The front of our clip-on current sensor needs two labels, one with the ratings and one with the safety warning: 60,000 a year in all. Print is handled separately.

The face is flat, dark moulded plastic with rounded edges, which the labels must not reach. Taking the middle of the conductor window as the datum, one flat field lies centred below the window and is 53 mm wide and 21 mm high. The other stands upright to the right of the window, 21 mm wide and 53 mm high. Sloping edges of the face cut off some of the fields' corners, at worst by 4 mm along the short side and 3 mm along the long one.

Installers handle the face and may rub it with a sleeve or a cable. The panel is dry and reaches 60 °C. The labels must stay readable and stuck down for the sensor's life.

Both fields have the same size once one is turned, so a single label of 51 x 19 mm serves both, and one die cuts it. It leaves 1 mm along the straight sides for placing by hand.

The material is self-adhesive polyester film, 0.1 mm thick. It stands 60 °C and rubbing better than paper does. A steel-rule die cuts it from the printed web, which is cheap to make for a plain outline. The corners have a radius of 2.5 mm. At the worst of the cut corners a sharp one would stick out by 1 mm, while this one just reaches the edge of the flat, so the label has to be placed with care there.

CAD program (build123d, mm):

```python
"""Face label."""

from build123d import *

LABEL_T = 0.1
LABEL = (51, 19, 2.5)
size = LABEL
thickness = LABEL_T

with BuildPart() as part:
    with BuildSketch():
        RectangleRounded(*size)
    extrude(amount=thickness)

result = part.part
```
